We need the housing where a camera robot's elbow axis (y) and forearm roll axis (x) cross. Their crossing is the datum.

On the elbow axis it is carried by a reducer output whose end face is at y = 112: 104 mm pilot, eight M8 on 80 mm, a 6 mm pin. The harness comes through its hollow middle. The housing turns round that reducer's 166 mm flange and a fixed boss of 168 mm, which steps outward at y = 165. A stop dog at 77.5 mm radius brings 17 kN.

On the roll axis it holds a second drive, seated at x = 64.5: 115 mm body, 147 mm flange, twelve M5 on 132 mm. The motor reaches back to x = -80 and must be serviceable. The forearm, 150 mm in bore and 161 mm outside, turns round this seat from x = 60 on. Six M5 screws on the 132 mm circle hold it, and are reached from inside this part.

Peak torque 530 N m; spills and haze outside. 60 a year; tooling under €6,000.

Two drives cross in a small space, so the form is mostly a shell around them. I choose a sand casting in A356 with 7 mm walls: the pattern suits 60 a year, and little besides the fits needs milling.

The shell is cut off on a plane that slants at 38° across its back corner. That opening holds the core firmly in the mould, and later lets the roll motor and its wiring be reached; four M5 threads take a cover.

The mouth is milled to 178 mm over the last 25 mm and ends at y = 162. It turns about 3 mm clear of the fixed boss. The roll drive's seat is a boss of 145 mm that stands into the forearm with 2.5 mm to spare all round. Six 10 mm holes through the seat's wall let a key reach the forearm's screws. A rubber plug must then close each one from inside, or spills would reach the roll motor through them. The stop dog has its own pocket, 8 mm deep, beside the pilot.

The part in CadQuery (millimetres):

```python
"""Elbow."""

import math
import cadquery as cq

BOTH = (-1, 1)
PITCH = {3: 0.5, 5: 0.8}
LEAD_IN = 0.5  # chamfer on seats and spigots
STOCK = 3  # machining stock on castings
LEAN = 0.025  # draft of the links' sides


def polar(radius, angle):
    return radius * math.cos(math.radians(angle)), radius * math.sin(math.radians(angle))


def oblong(u0, u1, v0, v1, r, r_front=None):
    """A rounded section as corner circles. Its sides lean in from v = 0, the parting, for draft."""
    q, lean = r_front or r, LEAN
    low, high, low_q, high_q = min(v0 + r, -1), v1 - r, min(v0 + q, -1), v1 - q
    return [(u0 + r - lean * low, low, r), (u1 - q + lean * low_q, low_q, q), (u1 - q, 0, q),
            (u1 - q - lean * high_q, high_q, q), (u0 + r + lean * high, high, r), (u0 + r, 0, r)]


PILOT_DEPTH, CABLE_HOLE, DOWEL = 2.5, 32, 6

# medium reducer, whose output carries the elbow
MEDIUM_BODY_D = 136
MEDIUM_OUTPUT_D, MEDIUM_OUTPUT_H = 104, 28
MEDIUM_OUTPUT_BOLTS, MEDIUM_OUTPUT_PCD = 8, 80
MEDIUM_FLOOR = 12  # wall of the link that is screwed to the output

# small reducer, seated in the elbow
SMALL_BODY_D, SMALL_FLANGE_T = 115, 11
SMALL_BOLTS, ADAPTER_PCD, SMALL_BOLT_L = 12, 132, 20

SEAT_Y, SIDE_OFFSET, SEAT_4 = 190, 50, 64.5
ON_ELBOW = cq.Plane((0, SEAT_Y - SIDE_OFFSET, 0), (1, 0, 0), (0, -1, 0))
IN_ELBOW = cq.Plane((SEAT_4, 0, 0), (0, 1, 0), (1, 0, 0))

DOG_HALF = 11
BUFFER_ARC = 13
DOG_GAP = 3
DOG_W = 13
DOG_H = 6
DOG_TENON = 8
DOG_PLAY = 0.05
DOG_RADIUS = MEDIUM_BODY_D / 2 + DOG_GAP + DOG_W / 2
BUFFERS_AT, SUNK_SCREW = [side * (DOG_HALF + BUFFER_ARC / 2) for side in BOTH], (3, 12)
BOSS_D = 25

ELBOW_ROWS = [(-85, oblong(-102, -18, -72, 62, 12)), (-76, oblong(-110, 10, -84, 76, 15, 24)),
              (-45, oblong(-112, 66, -90, 87, 18, 50)), (72, oblong(-96, 96, -96, 96, 93)), (165, oblong(-96, 96, -96, 96, 94))]
ELBOW_END, ELBOW_BORE, ELBOW_FACED, ELBOW_WALL, NOSE_R = 162, 174, 171, 7, 80
ELBOW_MOUTH_D, ELBOW_MOUTH_L = 178, 25  # milled, so that it turns clear of the upper arm's cast boss
NOSE_END, NOSE_INSIDE, SEAT_BOSS_R, SEAT_RELIEF = 58, 44, 72.5, 10  # the seat of axis 4 is a boss that stands into the forearm
SEAT_WALL = SEAT_4 - NOSE_INSIDE
ELBOW_SLANT = 38
ELBOW_SEAM = cq.Plane((14, -76, 0), (0, 0, 1), (*polar(-1, ELBOW_SLANT), 0))
ELBOW_SCREWS = {(-78, 26): 185, (73, 26): -10, (58, 149): 50, (-58, 149): 130}
OUTPUT_FACE = SEAT_Y - SIDE_OFFSET - MEDIUM_OUTPUT_H
ELBOW_CEILING = OUTPUT_FACE + PILOT_DEPTH
ACCESS_D = 10


def turned(points):
    """Revolves a half section (r, x) about the X axis."""
    return cq.Workplane("XY").polyline([(x, r) for r, x in points]).close().revolve(360, (0, 0, 0), (1, 0, 0))


def disc(d, z0, z1, on):
    return cq.Workplane(on).workplane(offset=z0).circle(d / 2).extrude(z1 - z0)


def hull(circles, y, inset=0):
    """The outline stretched round circles (u, v, r), listed anticlockwise."""
    normals = []
    for (ua, va, ra), (ub, vb, rb) in zip(circles, circles[1:] + circles[:1]):
        normals.append(math.atan2(vb - va, ub - ua) - math.acos((ra - rb) / math.hypot(ub - ua, vb - va)))

    def rim(k, angle):
        u, v, r = circles[k % len(circles)]
        return cq.Vector(u + (r - inset) * math.cos(angle), y, v + (r - inset) * math.sin(angle))

    edges = []
    for k, angle in enumerate(normals):
        arc = (angle - normals[k - 1]) % math.tau
        edges += [cq.Edge.makeThreePointArc(rim(k, angle - arc), rim(k, angle - arc / 2), rim(k, angle)),
                  cq.Edge.makeLine(rim(k, angle), rim(k + 1, angle))]
    return cq.Wire.assembleEdges(edges)


def cutter(points):
    """A drill's half section (r, z), with the mouth of the hole at z = 0."""
    return cq.Workplane("XZ").polyline(points).close().revolve(360, (0, 0, 0), (0, 1, 0)).val()


def blind(d, deep, pilot, reach):
    return cutter([(0, 0), (d / 2, 0), (d / 2, -deep), (pilot / 2, -deep), (pilot / 2, -reach), (0, -reach - 0.3 * pilot)])


def tapped(size, deep):
    return blind(size, deep, round(size - PITCH[size] + 0.01, 1), deep + 2.5 * PITCH[size])


def drill(part, mouths, tool):
    return part.cut(mouths.eachpoint(lambda loc: tool.moved(loc), True))


def elbow_outside():
    body = cq.Workplane(obj=cq.Solid.makeLoft([hull(circles, y) for y, circles in ELBOW_ROWS], True))
    body = body.union(turned([(0, 14), (NOSE_R - 8, 14), (NOSE_R, 22), (NOSE_R, SEAT_4 + STOCK), (0, SEAT_4 + STOCK)]))
    for side in BOTH:
        place = cq.Vertex.makeVertex(NOSE_END - 10, -5, side * NOSE_R)
        edge = min(body.edges().vals(), key=lambda e: e.distance(place))
        body = body.newObject([edge]).fillet(6)
    return body


def elbow_room():
    floor, wall = ELBOW_CEILING - PILOT_DEPTH - MEDIUM_FLOOR - 2, NOSE_INSIDE
    sections = [hull(circles, min(y, floor), ELBOW_WALL) for y, circles in ELBOW_ROWS[1:]]
    room = cq.Workplane(obj=cq.Solid.makeLoft(sections, True))
    room = room.cut(cq.Workplane("XY").box(120 - wall, NOSE_R + 110, 240, centered=False).translate((wall, -100, -120)))
    room = room.union(turned([(0, 10), (NOSE_R - 14, 10), (NOSE_R - 7, 26), (NOSE_R - 7, wall), (0, wall)]))
    # the screws' bosses
    for (u, v), angle in ELBOW_SCREWS.items():
        room = room.cut(
            cq.Workplane(ELBOW_SEAM)
            .transformed(rotate=(0, 0, angle), offset=(u, v, -18))
            .center(12, 0)
            .slot2D(24 + BOSS_D, BOSS_D)
            .extrude(28)
        )
    return (
        room
        .union(disc(SMALL_BODY_D - 2 * STOCK, wall - 1, SEAT_4 + STOCK + 1, "YZ"))
        .union(disc(2 * NOSE_R + 1, SEAT_4 + STOCK, 100, "YZ"))
        .union(disc(ELBOW_BORE, ELBOW_CEILING + STOCK, ELBOW_END + STOCK + 1, "ZX"))
        .union(disc(CABLE_HOLE - 2 * STOCK, floor - 1, ELBOW_END, "ZX"))
    )


def dog_pocket():
    width = DOG_W - 0.5 + 2 * DOG_PLAY
    half = DOG_HALF - math.degrees(DOG_W / 2 / DOG_RADIUS)
    outer, inner = DOG_RADIUS + width / 2, DOG_RADIUS - width / 2
    (x, y), (dx, dy) = polar(DOG_RADIUS, half), polar(width / 2, half + 90)
    return (
        cq.Workplane("ZX", origin=(0, ELBOW_CEILING - DOG_TENON, 0))
        .moveTo(*polar(outer, -half))
        .threePointArc((outer, 0), polar(outer, half))
        .threePointArc((x + dx, y + dy), polar(inner, half))
        .threePointArc((inner, 0), polar(inner, -half))
        .threePointArc((x + dx, -y - dy), polar(outer, -half))
        .close()
        .extrude(DOG_TENON + STOCK)
    )


elbow = (
    elbow_outside()
    .cut(elbow_room())
    .cut(cq.Workplane(ELBOW_SEAM).rect(600, 600).extrude(300))
    .cut(disc(300, ELBOW_END, ELBOW_END + 10, "ZX"))
    .cut(disc(2 * NOSE_R + 6, SEAT_4, 110, "YZ"))
    .cut(turned([(SEAT_BOSS_R, NOSE_END), (SEAT_BOSS_R + SEAT_RELIEF, NOSE_END), (SEAT_BOSS_R + SEAT_RELIEF, 110), (SEAT_BOSS_R, 110)]))
)

# seat of the small reducer, with its lead-in
elbow = elbow.cut(turned([
    (0, SEAT_4), (SMALL_BODY_D / 2 + LEAD_IN, SEAT_4), (SMALL_BODY_D / 2, SEAT_4 - LEAD_IN),
    (SMALL_BODY_D / 2, NOSE_INSIDE - 1), (0, NOSE_INSIDE - 1),
]))
elbow = elbow.cut(disc(ELBOW_MOUTH_D, ELBOW_END - ELBOW_MOUTH_L, ELBOW_END, "ZX"))
elbow = elbow.cut(disc(ELBOW_FACED, ELBOW_CEILING, ELBOW_CEILING + 5, "ZX"))

# the pilot that centres the link on the reducer's output, the pocket of its stop dog, and the way for the harness
elbow = elbow.cut(dog_pocket())
elbow = elbow.cut(
    cq.Workplane("XY")
    .polyline([
        (0, ELBOW_CEILING), (MEDIUM_OUTPUT_D / 2 + LEAD_IN, ELBOW_CEILING), (MEDIUM_OUTPUT_D / 2, ELBOW_CEILING - LEAD_IN),
        (MEDIUM_OUTPUT_D / 2, OUTPUT_FACE), (0, OUTPUT_FACE),
    ])
    .close()
    .revolve(360, (0, 0, 0), (0, 1, 0))
)
elbow = elbow.cut(disc(CABLE_HOLE, OUTPUT_FACE - MEDIUM_FLOOR - 4, OUTPUT_FACE, "ZX"))

# seat: M5
elbow = drill(elbow, cq.Workplane(IN_ELBOW).polarArray(ADAPTER_PCD / 2, 180 / SMALL_BOLTS, 360, SMALL_BOLTS),
              tapped(5, SMALL_BOLT_L - SMALL_FLANGE_T + 2))
# output: M8 clearance, counterbored
elbow = drill(elbow,
              cq.Workplane(ON_ELBOW).workplane(offset=MEDIUM_OUTPUT_H + MEDIUM_FLOOR)
              .polarArray(MEDIUM_OUTPUT_PCD / 2, 180 / MEDIUM_OUTPUT_BOLTS, 360, MEDIUM_OUTPUT_BOLTS),
              cutter([(0, STOCK + 1), (7, STOCK + 1), (7, 0), (4.5, 0), (4.5, -MEDIUM_FLOOR), (0, -MEDIUM_FLOOR)]))
# dowel, reamed
elbow = drill(elbow, cq.Workplane("ZX", origin=(0, OUTPUT_FACE, 0)).pushPoints([(0, MEDIUM_OUTPUT_PCD / 2)]),
              blind(DOWEL, 7, DOWEL - 0.2, 8))
# seam: M5
elbow = drill(elbow, cq.Workplane(ELBOW_SEAM).pushPoints(list(ELBOW_SCREWS)), tapped(5, 12))
# stop: M5, through
elbow = drill(elbow, cq.Workplane("ZX", origin=(0, ELBOW_CEILING - DOG_TENON, 0)).pushPoints([(DOG_RADIUS, 0)]),
              cutter([(0, 0), (2.5, 0), (2.5, -12), (0, -12)]))
# buffers: M3
elbow = drill(elbow, cq.Workplane("ZX", origin=(0, ELBOW_CEILING, 0)).pushPoints([polar(DOG_RADIUS, angle) for angle in BUFFERS_AT]),
              tapped(SUNK_SCREW[0], SUNK_SCREW[1] - DOG_H + 1))
# access for the forearm's screws
elbow = drill(elbow, cq.Workplane(IN_ELBOW).polarArray(ADAPTER_PCD / 2, 30, 360, 6),
              cutter([(0, 0), (ACCESS_D / 2, 0), (ACCESS_D / 2, -SEAT_WALL - 1), (0, -SEAT_WALL - 1)]))

result = elbow
```
